- Drives a steel crawler chain, and must be replaceable without opening the gearbox.
- Chain: 135 mm pitch, 35 mm bushes, links 48 mm apart inside. The bushes run on a 229 mm radius, ten and a half pitches to a turn.
- Mount: a turning gear housing of 235.8 mm diameter with a flange behind, twelve M14 threads on 264 mm. The screws are 40 mm long and the flange 22 thick.
- Torque: 8.3 kN m rated, 10.4 at peak, both directions. Peak pull is 45 kN.
- Stones and mud get between chain and teeth.
- Yearly need: 400.

Ten and a half pitches a turn allow 21 teeth, with a bush in every second gap. Each gap then works only every second turn, which halves its wear.

The gaps have seats of 17.7 mm radius for bushes of 17.5 mm radius, and straight flanks opening at 30° to let mud out. Teeth are 36 mm wide, 6 mm clear of the links on either side. On the bushes' 229 mm radius a tooth is about 29 mm thick, so a bush pulling 45 kN on one tooth shears it at 45,000 / (29 x 36) = 43 MPa.

I cast it in 42CrMo4 with its teeth, leaving 5 mm of stock on their outline, and mill that to size, as a raw casting can't hold seats only 0.2 mm larger in radius than the bushes. Then I induction harden the teeth; besides them, only the seat, bore and holes are machined. Inside the toothed rim the web thins to 20 mm, which leaves the 40 mm screws 20 mm of thread. The 236 mm bore centres on the housing, and the wheel comes off outward. Six 8 mm holes drain the web and hold the casting on the mill.

CAD program (build123d, mm):

```python
"""Sprocket."""

import math
from build123d import *

PITCH = 135
TEETH, TOOTH_W, TIP_R, SEAT_R, FLANK = 21, 36, 243, 17.7, 30
RIM_R = 192
WEB_T = 20
WEB_HOLE = 8
WEB_HOLES = 6
SPROCKET_HOLES_D = 330
LINK_ANGLE = 720 / TEETH
PITCH_R = PITCH / 2 / math.sin(math.radians(LINK_ANGLE / 2))
SPROCKET_PCD = 264
DRIVE_BOLTS = 12
M14_HOLE = 15.5
HOUSING_D = 236


def polar(radius, degrees):
    return radius * math.cos(math.radians(degrees)), radius * math.sin(math.radians(degrees))


def circle_of(diameter, count, start=0):
    return [polar(diameter / 2, start + 360 * k / count) for k in range(count)]


def half_section(corners):
    with BuildSketch(Plane.XZ) as section:
        Polygon(*[(d / 2, z) for d, z, *_ in corners], align=None)
        for d, z, size in [corner for corner in corners if len(corner) == 3]:
            corner = section.vertices().sort_by_distance((d / 2, z, 0))[0]
            chamfer(corner, size) if size > 0 else fillet(corner, -size)
    return section.sketch


def turned(corners):
    with BuildPart() as piece:
        revolve(half_section(corners), Axis.Z)
    return piece.part


def sprocket_outline():
    """Seats for the bushes, straight flanks and a land on each tip."""
    dx, dy = polar(SEAT_R, 90 + FLANK)
    ux, uy = polar(1, FLANK)
    along = (PITCH_R + dx) * ux + dy * uy
    length = math.sqrt(along**2 + TIP_R**2 - (PITCH_R + dx) ** 2 - dy**2) - along
    foot, tip = Vector(PITCH_R + dx, dy), Vector(PITCH_R + dx + length * ux, dy + length * uy)
    other_foot, other_tip = Vector(foot.X, -foot.Y), Vector(tip.X, -tip.Y)
    gap = [Edge.make_line(other_tip, other_foot), Edge.make_three_point_arc(other_foot, (PITCH_R - SEAT_R, 0), foot), Edge.make_line(foot, tip),
           Edge.make_three_point_arc(tip, polar(TIP_R, 180 / TEETH), other_tip.rotate(Axis.Z, 360 / TEETH))]
    return Face(Wire([edge.rotate(Axis.Z, 360 * k / TEETH) for k in range(TEETH) for edge in gap]))


def sprocket_recess(way):
    return turned([(0, way * WEB_T / 2), (2 * RIM_R - 24, way * WEB_T / 2, -10), (2 * RIM_R, way * TOOTH_W / 2), (0, way * TOOTH_W / 2)])


with BuildPart() as sprocket:
    extrude(sprocket_outline(), TOOTH_W / 2, both=True)
    add([sprocket_recess(way) for way in (-1, 1)], mode=Mode.SUBTRACT)
    Hole(HOUSING_D / 2)
    with Locations(*circle_of(SPROCKET_PCD, DRIVE_BOLTS)):
        Hole(M14_HOLE / 2)
    with Locations(*circle_of(SPROCKET_HOLES_D, WEB_HOLES)):
        Hole(WEB_HOLE / 2)

result = sprocket.part
```
